This piece joins a powered artificial forearm to two straps on the upper-arm socket; measured from the middle plane, it runs in 12 mm bushes at 11 to 17 mm on each side and carries a fixed gear of 12 mm bore between them, held by a 4 mm cross pin 3 mm below the middle. The straps' inner faces lie at 29.25 mm, and 7.02 mm square keys pass through them and reach inward to 24.55 mm, each followed by an M3 screw whose tip reaches 18 mm; with the keys out, the arm must slide from between the straps. The gear brings in up to 24 N m, shared equally by both ends, in a sweaty but unwashed place, and 200 are needed a year.

Nothing may stand past the straps, so the axle is 58.5 mm long, flush with their inner faces, and takes the keys inside its ends. It is turned from 42CrMo4 to 11.96 mm, which leaves 0.04 mm to run in the bushes. Bare, this steel would rust in sweat, so the finished axle is blackened and oiled, which hardly changes its size.

Each end has a broached 7 mm square, 5 mm deep. The square's corners leave 1.0 mm of wall, so a larger key would soon break through. At 12 N m the key presses on the socket with about 165 MPa, which this steel bears. A 6.9 mm pilot hole runs 1 mm deeper than the square and gives the broach room for its chips.

An M3 thread 7 mm deep follows behind each pilot, for the screw. The cross hole is reamed to 4 mm right through. Its pin takes 24 / 0.012 = 2,000 N at each side of the axle, or 159 MPa in shear.

The model, in build123d:

```python
"""Elbow axle."""

import math
from collections import namedtuple
from build123d import *

Turning = namedtuple("Turning", "outside inside lead", defaults=[(), 0.3])  # steps are (diameter, from z, to z)
Drilling = namedtuple("Drilling", "kind at along d depth through mouth", defaults=[False, 0])
UP = (0, 0, 1)
TO_HAND = (-1, 0, 0)
SIDES = (1, -1)
PITCH = {2: 0.4, 2.5: 0.45, 3: 0.5, 4: 0.7, 8: 1, 10: 1, 12: 1.5, 16: 1}
RUN = 0.04
BORE_LEAD = 0.3
STRAP_Z = 29.25
AXLE_D = 12
CROSS_PIN_D = 4
CROSS_PIN_Z = -3
AXLE_SQUARE = 7
AXLE_SOCKET = 5
AXLE = Turning([(AXLE_D - RUN, -STRAP_Z, STRAP_Z)])


def contour(steps, lead, way=1):
    """Points (r, z) along the steps of a turned face, outside (way 1) or inside (-1), with a lead-in on each free corner."""
    points = []
    for k, (d, low, high) in enumerate(steps):
        ends = []
        for z, inward, other in ((low, 1, steps[k - 1] if k else None), (high, -1, steps[k + 1] if k + 1 < len(steps) else None)):
            rise = way * (d - other[0]) / 2 if other else math.inf
            c = min(lead, (high - low) / 3) if rise > lead + 0.1 else 0
            ends += ([(d / 2 - way * c, z), (d / 2, z + inward * c)] if c else [(d / 2, z)])[::inward]
        points += ends
    return points


def half_section(blank):
    """The half section of a turned piece, to revolve about z."""
    outside = contour(blank.outside, blank.lead)
    inside = contour(blank.inside, blank.lead, -1) or [(0, outside[0][1]), (0, outside[-1][1])]
    with BuildSketch(Plane.XZ) as half:
        Polygon(*outside, *inside[::-1], align=None)
    return half.sketch


def tapped(at, along, d, depth, through=False):
    return Drilling("tap", at, along, d, depth, through, d + 0.3 * (d > 2))


def reamed(at, along, d, depth, through=True, lead=BORE_LEAD):
    return Drilling("ream", at, along, d, depth, through, d + 2 * lead if lead else 0)


def pilot_of(hole):
    """Diameter and depth of the drill that goes before a tap or reamer."""
    if hole.kind == "tap":
        return hole.d - PITCH[hole.d], hole.depth + 1.6 * PITCH[hole.d]
    if hole.kind == "ream":
        return round((hole.d - 0.2) * 20) / 20, hole.depth + 0.6
    return hole.d, hole.depth


def cut(holes):
    """Cuts drilled, reamed and tapped holes, each with its countersink and drill point, in the piece being built."""
    for hole in holes:
        r, (pilot, deep) = hole.d / 2, pilot_of(hole)
        points = [(hole.mouth / 2, 0), (r, hole.mouth / 2 - r)] if hole.mouth > hole.d else [(r, 0)]
        points += [(r, hole.depth)]
        if not hole.through and hole.kind != "drill":
            points += [(pilot / 2, hole.depth), (pilot / 2, deep)]
        points += [(0, hole.depth if hole.through else deep + pilot / 2 * math.tan(math.radians(20))), (0, 0)]
        frame = Plane(hole.at, z_dir=hole.along)
        with BuildSketch(Plane(hole.at, x_dir=frame.x_dir, z_dir=-frame.y_dir)) as half:
            Polygon(*points, align=None)
        revolve(half.sketch, Axis(hole.at, hole.along), mode=Mode.SUBTRACT)


def rod(at, along, d, length, mode=Mode.ADD):
    """A round boss, or with Mode.SUBTRACT a flat-bottomed hole."""
    with Locations(Plane(at, z_dir=along)):
        Cylinder(d / 2, length, align=(Align.CENTER, Align.CENTER, Align.MIN), mode=mode)


def layer(sketch, low, high, mode=Mode.ADD):
    """A plan sketch extruded between two heights."""
    extrude(sketch.moved(Pos(0, 0, min(low, high))), abs(high - low), dir=UP, mode=mode)


AXLE_PILOT_D, AXLE_PILOT_DEPTH = AXLE_SQUARE - 0.1, AXLE_SOCKET + 1
AXLE_HOLES = [*(tapped((0, 0, up * (STRAP_Z - AXLE_PILOT_DEPTH)), (0, 0, -up), 3, 7) for up in SIDES), reamed((AXLE_D / 2, 0, CROSS_PIN_Z), TO_HAND, CROSS_PIN_D, AXLE_D, lead=0)]

with BuildPart() as axle:
    revolve(half_section(AXLE), Axis.Z)
    with BuildSketch() as socket:
        Rectangle(AXLE_SQUARE, AXLE_SQUARE)
    for up in SIDES:
        rod((0, 0, up * STRAP_Z), (0, 0, -up), AXLE_PILOT_D, AXLE_PILOT_DEPTH, Mode.SUBTRACT)
        layer(socket.sketch, up * (STRAP_Z - AXLE_SOCKET), up * STRAP_Z, Mode.SUBTRACT)
    cut(AXLE_HOLES)

result = axle.part
```
